- Presses a tablet out of a blister pocket through its foil with up to 80 N. The film must turn inside out without being pierced.
- It stands on the face of a plastic slider 3.5 mm thick.
- Pocket: 12 mm across, film 0.3 mm thick. Before the stroke its top is 10.3 mm from the slider's face, and the pin must clear it while moving sideways. The pack has 0.6 mm of play toward the slider in its hooks, and the pin pulls it that way as it leaves a pocket. The press draws the slider back another 15 mm before the pin moves sideways.
- At the end of the stroke the slider's face is 6.5 mm from the foil's plane. The tablet's trailing face must then be at least 3.5 mm beyond that plane.
- Four posts, 5.4 mm across, stand at ±6.2 mm in both directions.
- It touches the outside of medicine packs and is wiped clean.
- 20 a year.

The stroke fixes the length. The tip has to reach 6.5 + 3.5 - 0.3 = 9.7 mm and stay under 10.3 mm; I take 9.9. That clears a pack that lies flat by 0.4 mm, but would catch one pulled forward in its hooks by 0.2 mm. So the pin must move sideways only with the slider drawn back: 15 mm leaves it 14.8 mm clear.

It is a round part that gets wiped, so I turn it from 303 stainless bar and tumble it, which takes off edges that could cut the film. At 6.7 mm across it leaves 2.65 mm all round in the pocket for the film that folds in. A cone 2.9 mm long leads to a flat tip of 2.4 mm, because a point would pierce the film. At 80 N the tip's pressure is 18 MPa.

The pin presses its shoulder, not its shank, against the slider: 80 N over 28 mm² is 2.8 MPa, easy for plastic. The shank is 3.05 mm for a 3 mm hole and 3.3 mm long. A small groove at the shoulder lets the plastic set into it and hold it when the film drags.

The part in FreeCAD (millimetres):

```python
"""Pin."""

import FreeCAD as App
import Part
from FreeCAD import Vector

LEAD_IN = 0.3
PIN_D = 6.7
PIN_TIP_D = 2.4
PIN_CONE = 2.9
PIN_L = 9.9
PIN_SHANK = 3
SHANK_L = 3.3
SHANK_FIT = 0.05
SHANK_GROOVE = (0.5, 0.15)  # width and depth, at the shoulder: the acetal sets into it


def turned(profile):
    """The solid of a (radius, height) outline about Z."""
    points = [Vector(r, 0, z) for r, z in profile]
    face = Part.Face(Part.makePolygon(points + points[:1]))
    return face.revolve(Vector(0, 0, 0), Vector(0, 0, 1), 360)


def shank_profile(seat):
    radius = (seat + SHANK_FIT) / 2
    width, depth = SHANK_GROOVE
    return [
        (radius - depth, 0),
        (radius - depth, width),
        (radius, width),
        (radius, SHANK_L - LEAD_IN),
        (radius - LEAD_IN / 2, SHANK_L),
        (0, SHANK_L),
    ]


def pin_profile():
    return [(0, -PIN_L), (PIN_TIP_D / 2, -PIN_L), (PIN_D / 2, PIN_CONE - PIN_L), (PIN_D / 2, 0)]


profile = pin_profile()
seat = PIN_SHANK

result = turned(profile + shank_profile(seat))
Part.show(result)
```
